- The upper eye of a knee damper; it also holds the small motor that sets the damper's valve. Distances are down from the pivot's axis.
- Pivot: 8 mm pin in two flanged bushes, 10 outside, 7.5 long, flange 15 × 1. They swing in a slot 19 wide.
- Rod: M14 × 0.75, its end face 19 below. It pushes or pulls with 10.4 kN.
- Gearmotor: 10 mm across, its upper end 15 below; it hangs into the hollow rod. Its soldered wires need room above it.
- The wires leave in a steel tube, 3 outside and 2.5 inside, whose line lies 8.5 off the axis at 15 below, 42° round from the left toward the rear, and heads to the left, 37° toward the rear and 40° downward.
- At full bend the socket's receiver comes within 6 mm of the damper's axis on the rear side, 6 to 9 below.
- Rain and sweat. 600 a year.

One piece does three jobs along one axis: eye, motor seat and rod nut. In 7075-T6 the sleeve is turned, and the eye is milled from the head that is left. Bare 7075 pits in sweat, the more so against a steel rod and tube, so the piece is anodised all over, 0.01 mm thick, before bushes, motor and tube go in. A masked seat would stay bare against the bushes' steel backs; instead the seat is reamed 0.01 mm larger and the thread's pitch diameter cut 0.02 mm larger, which the film takes up again.

The eye is 16.8 mm wide, so that bushes and flanges leave 0.1 a side in the slot. Its radius of 7 leaves 2 mm round the bushes: 10.4 kN on 2 × 2 × 16.8 mm is 155 MPa in a pull. Below it the piece narrows to 11 mm for the receiver, then widens to the 17 mm sleeve.

The rod's end face bears on a step, so a push doesn't load the thread. If the thread ran right up to that step, no tool could finish it there, and the rod would jam short of its seat: so it ends in a groove 1.2 mm wide and 14.3 mm across, which leaves 5.8 mm of thread. Above the step the motor is bonded against a shoulder, and an 8 mm room behind it takes the solder joints and their potting. The sleeve is then thinnest at that groove, 17 over 14.3 mm: its 66 mm² see 157 MPa in a pull.

The wire outlet is drilled from a spot face, so the drill starts square on the round sleeve. The tube is bonded 4.5 mm deep.

The model, in FreeCAD:

```python
"""Motor housing. The damper's eye. The gearmotor is bonded against a shoulder under the wire room, and hangs into the rod, whose end face bears on the step round it."""

import math
import FreeCAD as App
import Part
from FreeCAD import Vector

LEAD_IN = 0.4
SLOT_X = 9.5
GLUE = 0.1
PIN_D = 8
BUSH_WALL = 1
END_PLAY = 0.1
EYE_SEAT = PIN_D + 2 * BUSH_WALL
ROD_D = 14
HOUSING_D = 17
HOUSING_L = 26
MOTOR_SEAT = 15
ROD_SEAT = 19
HOUSING_RELIEF, HOUSING_RELIEF_D = 1.2, 14.3  # the groove in which the rod's thread ends, so that the rod reaches its seat
WIRE_ROOM_D, WIRE_ROOM_TOP = 8, 10.5  # behind the motor, for its solder joints and their potting
EYE_R, EYE_WAIST, EYE_WAIST_R, EYE_WAIST_Z = 7, 5.5, 5, -9  # the waist clears the receiver at full flexion
EYE_X = SLOT_X - END_PLAY - BUSH_WALL
EYE_FOOT = math.sqrt(EYE_WAIST_R ** 2 - (EYE_WAIST + EYE_WAIST_R - HOUSING_D / 2) ** 2) - EYE_WAIST_Z
OUTLET_Z, OUTLET_ANGLE, OUTLET_SKEW, OUTLET_SLOPE, OUTLET_DEPTH = -15, 138, 5, 40, 8.5  # the motor's lead leaves that room toward the left rear, under the sweep of the walls of the eye's slot
OUTLET_SPOT_D, OUTLET_SPOT_DEPTH, OUTLET_LEAD_IN = 4.2, 1.5, 0.3  # the spot face from which the outlet is drilled
CONDUIT_D, CONDUIT_BORE, CONDUIT_SEAT = 3, 2.5, 6  # a tube is bonded into the outlet, and carries the lead over the upper cap and down beside the cylinder
MOTOR_D = 10

Y_AXIS, Z_AXIS = Vector(0, 1, 0), Vector(0, 0, 1)


def round_body(*points):
    """A round piece about z, through (diameter, z)."""
    section = [Vector(d / 2, 0, z) for d, z in points]
    return Part.Face(Part.makePolygon(section + section[:1])).revolve(Vector(0, 0, 0), Z_AXIS, 360)


def reamed(d, depth):
    """A through seat down from z = 0, with its lead-in at each mouth."""
    return round_body((0, 0), (d + 2 * LEAD_IN, 0), (d, -LEAD_IN), (d, LEAD_IN - depth), (d + 2 * LEAD_IN, -depth), (0, -depth))


EYE_HOLLOW = Vector(0, EYE_WAIST + EYE_WAIST_R, -math.sqrt((EYE_R + EYE_WAIST_R) ** 2 - (EYE_WAIST + EYE_WAIST_R) ** 2))
OUTLET = App.Placement(Vector(0, 0, 0), App.Rotation(Z_AXIS, OUTLET_ANGLE)) * App.Placement(
    Vector(HOUSING_D / 2, 0, OUTLET_Z), App.Rotation(Z_AXIS, OUTLET_SKEW) * App.Rotation(Y_AXIS, 90 + OUTLET_SLOPE))


def arc_middle(start, end, centre):
    """The middle of the waist's arc from start to end."""
    return centre + ((start + end) * 0.5 - centre).normalize() * EYE_WAIST_R


def eye_side(a, b, c, d, e, f):
    """One side of the eye's outline: an arc, the straight waist and an arc."""
    return [Part.Arc(a, b, c).toShape(), Part.LineSegment(c, d).toShape(), Part.Arc(d, e, f).toShape()]


def eye_outline():
    touch = Vector(EYE_HOLLOW).normalize() * EYE_R
    waist_top = Vector(0, EYE_WAIST, EYE_HOLLOW.z)
    waist_end = Vector(0, EYE_WAIST, EYE_WAIST_Z)
    foot = Vector(0, HOUSING_D / 2, -EYE_FOOT)
    right = [touch, arc_middle(touch, waist_top, EYE_HOLLOW), waist_top,
             waist_end, arc_middle(waist_end, foot, Vector(0, EYE_WAIST + EYE_WAIST_R, EYE_WAIST_Z)), foot]
    left = [Vector(0, -p.y, p.z) for p in reversed(right)]
    top = Part.Arc(left[-1], Vector(0, 0, EYE_R), right[0]).toShape()
    bottom = Part.LineSegment(right[-1], left[0]).toShape()
    return Part.Face(Part.Wire([top] + eye_side(*right) + [bottom] + eye_side(*left)))


# Anodised all over; the sizes are those with the film on
seat = CONDUIT_D + GLUE
eye = eye_outline().translated(Vector(-EYE_X, 0, 0)).extrude(Vector(2 * EYE_X, 0, 0))
barrel = round_body((0, -HOUSING_L), (HOUSING_D - 2 * LEAD_IN, -HOUSING_L), (HOUSING_D, LEAD_IN - HOUSING_L), (HOUSING_D, -EYE_FOOT), (0, -EYE_FOOT))
housing = eye.fuse(barrel).removeSplitter()

housing = housing.cut(round_body(
    (0, -HOUSING_L), (ROD_D, -HOUSING_L), (ROD_D, -ROD_SEAT - HOUSING_RELIEF), (HOUSING_RELIEF_D, -ROD_SEAT - HOUSING_RELIEF),
    (HOUSING_RELIEF_D, -ROD_SEAT), (MOTOR_D + GLUE, -ROD_SEAT), (MOTOR_D + GLUE, -MOTOR_SEAT), (WIRE_ROOM_D, -MOTOR_SEAT),
    (WIRE_ROOM_D, -WIRE_ROOM_TOP), (0, -WIRE_ROOM_TOP)))

eye_bore = reamed(EYE_SEAT, 2 * EYE_X)
eye_bore.Placement = App.Placement(Vector(EYE_X, 0, 0), App.Rotation(Y_AXIS, 90))
housing = housing.cut(eye_bore)

outlet = round_body(
    (0, -OUTLET_DEPTH), (CONDUIT_BORE, -OUTLET_DEPTH), (CONDUIT_BORE, -CONDUIT_SEAT), (seat, -CONDUIT_SEAT),
    (seat, -OUTLET_SPOT_DEPTH - OUTLET_LEAD_IN), (seat + 2 * OUTLET_LEAD_IN, -OUTLET_SPOT_DEPTH),
    (OUTLET_SPOT_D, -OUTLET_SPOT_DEPTH), (OUTLET_SPOT_D, OUTLET_DEPTH), (0, OUTLET_DEPTH))
outlet.Placement = OUTLET
housing = housing.cut(outlet)

result = housing.removeSplitter()
Part.show(result)
```
